- Inboard upright wall of a box girder in a 20 t rail cart. One part must suit both girders; 120 a year.
- Datum: mid-length, underside of the girder's top flange.
- The bottom flange's upper face is 466 down and ends at x = ±1,640. There a bent corner plate begins: outside bend radius 55, upper face 246 down. End plates stand at x = ±2,385.
- An M20 lock nut on a 37 mm washer sits on the corner plate at x = ±1,930, in line with this wall. Its bolt rises 33 mm, and a spanner must reach it.
- Live brass brush holders, 40 across, pass through at x = ±1,770 and ±1,830, 212 down. They need 3 mm of air all round. Their insulating block is held by M8 screws at x = ±1,734 and ±1,866, same height.
- Two 6 mm cables cross in a grommet for a 25 mm hole at x = -2,250, 73 down.
- Shear: 37 kN near each wheel.

The wall has to follow a notched girder and let a nut, brushes and cables through. All of that is flat profile, so it is laser-cut from 12 mm S235. Only the four M8 holes are drilled and tapped, in a jig.

It is 466 mm deep between the wheels and 246 mm above them, with a 55 mm radius in each inner corner to fit the bent plate. The brush holes are 48 mm, which leaves 4 mm of air round the live brass. They also make the weakest section that carries the wheel's shear: 37 kN / (12 x 198) = 16 MPa, so 12 mm is ample, and it gives the M8 screws a full 12 mm of thread.

An 85 x 60 mm window, open at the lower edge, frees each M20 nut and leaves room for the spanner. The cable hole is cut at both ends, so the plate is symmetrical and fits either girder.

CAD program (FreeCAD, mm):

```python
"""Inner web. The origin is at mid-length on the top flange's upper face, 20 above the brief's datum; y points up."""

import FreeCAD as App
import Part
from FreeCAD import Vector
from math import sin, tan

LENGTH = 4800
HEIGHT = 625
DECK_T, DECK_LIP, END_T = 12, 5, 10
UNDER = HEIGHT - DECK_T
END = LENGTH / 2 - DECK_LIP - END_T  # inner face of an end plate
AXLE_X = 1800
AXLE_Z = 200
BOX_FACE = 125
BOX_BOLT = 130
TONGUE_H = 5
GIRDER_Z = 112
TOP_T = 20
FLANGE_T = 15
WEB_T = 12
WEB_TOP, WEB_FOOT = UNDER - TOP_T, GIRDER_Z + FLANGE_T
TOP_PAD_T = 12
SIDE_PAD_T = 25
CORNER_R = 40
CORNER_Z = AXLE_Z + BOX_FACE - TONGUE_H + TOP_PAD_T
CORNER_TOP = CORNER_Z + FLANGE_T
LEG_OFF = BOX_FACE - TONGUE_H + SIDE_PAD_T
LEG_X = AXLE_X - LEG_OFF - FLANGE_T
WINDOW_W = 85
WINDOW_H = 60
WIRE_HOLE_D, WIRE_HOLE_X, WIRE_HOLE_Z = 25, 2250, 520
BRUSH_Z = 381
BRUSH_PITCH = 60
BRUSH_HOLE = 48
BRUSH_X = (BRUSH_PITCH / 2, -BRUSH_PITCH / 2)  # the two brushes, either side of the axle
BLOCK_SCREWS = 132
HUNG = Vector(0, -UNDER, 0)  # turns heights above the floor into heights from the origin


def outline(corners):
    """A face from corners (x, y) or (x, y, radius)."""
    points = [Vector(c[0], c[1], 0) for c in corners]
    arcs = []
    for k, corner in enumerate(corners):
        p = points[k]
        if len(corner) == 3:
            radius = corner[2]
            back = (points[k - 1] - p).normalize()
            ahead = (points[(k + 1) % len(points)] - p).normalize()
            half_angle = back.getAngle(ahead) / 2
            setback = radius / tan(half_angle)
            middle = p + (back + ahead).normalize() * (radius / sin(half_angle) - radius)
            arcs.append((p + back * setback, middle, p + ahead * setback))
        else:
            arcs.append((p,))
    edges = []
    for k, arc in enumerate(arcs):
        edges.append(Part.LineSegment(arcs[k - 1][-1], arc[0]).toShape())
        if len(arc) == 3:
            edges.append(Part.Arc(*arc).toShape())
    return Part.Face(Part.Wire(edges))


def both_sides(half):
    return half + [(-c[0], *c[1:]) for c in reversed(half)]


def plate(corners, thickness, origin, holes=()):
    """A flat plate about z = 0, with holes (x, y, diameter)."""
    part = outline(corners).extrude(Vector(0, 0, thickness))
    if holes:
        part = part.cut([Part.makeCylinder(d / 2, thickness + 2, Vector(x, y, -1)) for x, y, d in holes])
    return part.translated(origin - Vector(0, 0, thickness / 2))


COLLECTOR_SCREWS = [(end * AXLE_X + way * BLOCK_SCREWS / 2, BRUSH_Z) for end in (-1, 1) for way in (-1, 1)]
holes = [(end * AXLE_X + x, BRUSH_Z, BRUSH_HOLE) for end in (-1, 1) for x in BRUSH_X] + [(x, z, 8) for x, z in COLLECTOR_SCREWS]

near, far, top = AXLE_X + BOX_BOLT - WINDOW_W / 2, AXLE_X + BOX_BOLT + WINDOW_W / 2, CORNER_TOP + WINDOW_H
half = [(LEG_X, WEB_FOOT), (LEG_X, CORNER_TOP, CORNER_R + FLANGE_T), (near, CORNER_TOP), (near, top, 6), (far, top, 6),
        (far, CORNER_TOP), (END, CORNER_TOP), (END, WEB_TOP)]

result = plate(both_sides(half), WEB_T, HUNG, [(way * WIRE_HOLE_X, WIRE_HOLE_Z, WIRE_HOLE_D) for way in (-1, 1)] + holes)
Part.show(result)
```
